This gear drives the crank shaft of a walking toy and must let go when a child holds the feet. Positions in mm along the shaft, z.

- It turns and slides on a 5 mm steel shaft.
- Pinion: module 0.5, 10 teeth, 20°, shifted 0.3, centre 10.1 from the shaft, z 3.6 to 7.2. Ratio 3:1.
- The pinion's own wheel fills z 1.4 to 3.6 and comes within 4.35 of the shaft's axis.
- A clutch hub faces it at z 7, with four dogs at radius 3.2 to 5: 3 wide at the face, 0.6 high, 30° ramps.
- A spring, 6.8 outside, pushes from below with 5.5 N; its end is at z 1.6.
- Slips at 0.02 to 0.04 N·m; 52 rpm.
- 100,000 a year, greased, indoors.

To slip, the gear has to back off 0.6 mm while it stays in mesh and clears the wheel beneath. Its 30 teeth therefore stand from z 4.6 to 7: backed off, they reach down to z 4, still 0.4 mm above that wheel and fully on the pinion.

A gear 2.4 mm thick would cock on a 5 mm shaft. A sleeve down to z 1.6 makes the bore 5.4 mm long. At 7.6 mm across, the sleeve gives the whole spring a seat and passes the neighbouring wheel with 0.55 mm to spare.

The four pockets copy the hub's dogs with 0.04 mm of play, so the ramps carry the torque. At 0.04 N·m the teeth see only about 5 N. Moulded acetal bears that, slides well on greased steel and needs no bush. The bore is 5.15 mm.

The part in CadQuery (millimetres):

```python
"""Output gear. Its long sleeve keeps it from cocking as it slides."""

import math
import cadquery as cq

GEAR_RUN = 0.15
LEAD = 0.2  # the lead-in chamfer of the bore
MODULE = 0.5
BACKLASH = 0.1
OUTPUT_WHEEL = 30
CRANK_SHAFT = 5
OUTPUT_Z = (1.6, 4.6, 7)
DOGS, DOG_H, DOG_W, DOG_R, DOG_RAMP = 4, 0.6, 3, (3.2, 5), 30  # the ramps rise at this angle from the gear's face
CLUTCH_SPRING = (0.6, 6.8, 6, 16.4)  # wire, outside, coils, free length: 5.5 N seated, 6.1 N on the dogs' crests


def tan(degrees):
    return math.tan(math.radians(degrees))


def polar(radius, degrees):
    return radius * math.cos(math.radians(degrees)), radius * math.sin(math.radians(degrees))


def teeth(count, z, backlash=BACKLASH):
    """The outline of a spur gear at height z: 20 degree involute flanks, a tooth on +x."""
    pitch = MODULE * count / 2
    base, tip, root = pitch * math.cos(math.radians(20)), pitch + MODULE, pitch - MODULE * 1.25
    thick = MODULE * math.pi / 2 - backlash / 2
    middle = (base + tip) / 2

    def half(r):
        pressure = math.acos(base / max(r, base))
        return math.degrees(thick / 2 / pitch + tan(20) - math.radians(20) - math.tan(pressure) + pressure)

    def spot(r, way, k):
        return polar(r, 360 * k / count + way * half(r))

    outline = cq.Workplane("XY", origin=(0, 0, z)).moveTo(*spot(root, -1, 0))
    for k in range(count):
        if k:
            outline = outline.lineTo(*spot(root, -1, k))
        outline = (
            outline.lineTo(*spot(base, -1, k))
            .threePointArc(spot(middle, -1, k), spot(tip, -1, k))
            .lineTo(*spot(tip, 1, k))
            .threePointArc(spot(middle, 1, k), spot(base, 1, k))
            .lineTo(*spot(root, 1, k))
        )
    return outline.close()


def clutch_dogs(play):
    face, (inner, outer) = OUTPUT_Z[2], DOG_R
    ramps = [
        (way * (DOG_W / 2 + play - deep / tan(DOG_RAMP)), face - deep)
        for way, deep in ((1, -0.1), (1, DOG_H + play), (-1, DOG_H + play), (-1, -0.1))
    ]
    ring = cq.Workplane("XY").circle(outer + 2 * play).circle(inner - 2 * play).extrude(face + 1)
    dog = cq.Workplane("YZ").polyline(ramps).close().extrude(outer + 1).intersect(ring)
    return [dog.rotate((0, 0, 0), (0, 0, 1), 360 * k / DOGS) for k in range(DOGS)]


end, back, face = OUTPUT_Z
sleeve = cq.Workplane("XY", origin=(0, 0, end)).circle(CLUTCH_SPRING[1] / 2 + 0.4).extrude(back - end)
gear = (
    teeth(OUTPUT_WHEEL, back)
    .extrude(face - back)
    .union(sleeve)
    .faces(">Z")
    .workplane(origin=(0, 0, 0))
    .hole(CRANK_SHAFT + GEAR_RUN)
)

# a lead-in at both ends of the bore
gear = (
    gear.edges("%CIRCLE")
    .edges(cq.selectors.BoxSelector((-3, -3, end - 1), (3, 3, face + 1), boundingbox=True))
    .chamfer(LEAD)
)

for dog in clutch_dogs(0.04):
    gear = gear.cut(dog)

result = gear
```
